- Low cross-piece between the two legs at one end of a dining table; it also carries one end of a lengthwise foot rest. Two per table, 240 a year.
- Datum: midway between the legs, on their axes, 161 mm above the floor.
- Legs: faces 495 mm apart, flat for 65 mm of their width and from 45 mm below to 43 mm above the datum. Twin mortises 10.2 thick and 41 deep, at ±15 mm, for tenons 26 high. One 10 mm peg crosses both, level with the datum and 20 mm in from the leg's face.
- Foot rest: shoulder 32.5 mm inward of the datum; tenon 85 wide, 14 thick, 40 long, lying flat at datum height. Two 10 mm pegs from above, at ±28 mm and 20 mm from that shoulder.
- Load: a person standing by the joint, 1,000 N. Shoes scuff it.

Someone standing beside the joint bends this piece at its middle, just where it is cut for the foot rest. With 1,000 x 495 / 4 = 124 Nm at mid-span, the section at the peg holes sees about 7 MPa. Oak, which breaks near 90 MPa and resists scuffing, carries that in a 65 x 42 mm bar.

The 65 mm width covers the leg's flat exactly, so the shoulders bear over their whole width. It also leaves 24 mm of wood behind the 41 mm deep mortise.

Twin tenons at each end, 10 mm thick and 40 mm long, double the glued cheeks of a single one and resist the twist from a foot rest that pulls on one side. Their cheeks are cut on the sawn bar, then mortise and peg holes are routed and drilled. The upper long edges are rounded 5 mm where shoes rub.

The part in CadQuery (millimetres):

```python
"""End stretcher."""

import cadquery as cq

SIDES = (-1, 1)
LEG_X = 285
BLOCK = 75
END_SPAN = 2 * LEG_X - BLOCK
STRETCHER_H = 42
STRETCHER_R = 5
END_STRETCHER_W = 65
FIT, GLUE_ROOM, MORTISE_R = 0.2, 1, 5
TENON_T, TENON_L = 10, 40
STRETCHER_TENON_H = 26
TWINS = (-15, 15)  # centres of twin tenons
CENTRE_TENON_T, CENTRE_TENON_W = 14, 85
PEG_D = 10
PEG_INSET = 20
CENTRE_PEG_XS = (-28, 28)


def mortise(width, depth=TENON_L + GLUE_ROOM, thickness=TENON_T):
    """Routed along +x for a tenon that is thick along y and wide along z; the round ends take the spare glue."""
    return (
        cq.Workplane("YZ")
        .rect(thickness + FIT, width + 2 * MORTISE_R)
        .extrude(depth)
        .edges("|X")
        .fillet(MORTISE_R)
    )


tenons = (
    cq.Workplane("XY")
    .pushPoints([(0, y) for y in TWINS])
    .box(END_SPAN + 2 * TENON_L, TENON_T, STRETCHER_TENON_H)
)
centre_mortise = (
    mortise(CENTRE_TENON_W, thickness=CENTRE_TENON_T)
    .rotate((0, 0, 0), (0, 0, 1), -90)
    .rotate((0, 0, 0), (0, 1, 0), 90)
    .translate((0, END_STRETCHER_W / 2, 0))
)
centre_pegs = (
    cq.Workplane("XY")
    .pushPoints([(x, END_STRETCHER_W / 2 - PEG_INSET) for x in CENTRE_PEG_XS])
    .circle(PEG_D / 2)
    .extrude(STRETCHER_H, both=True)
)
end_pegs = (
    cq.Workplane("XZ")
    .pushPoints([(end * (END_SPAN / 2 + PEG_INSET), 0) for end in SIDES])
    .circle(PEG_D / 2)
    .extrude(END_STRETCHER_W, both=True)
)

stretcher = (
    cq.Workplane("XY")
    .box(END_SPAN, END_STRETCHER_W, STRETCHER_H)
    .edges("|X and >Z")
    .fillet(STRETCHER_R)
    .union(tenons)
    .cut(centre_mortise)
    .cut(centre_pegs)
    .cut(end_pegs)
)

result = stretcher
```
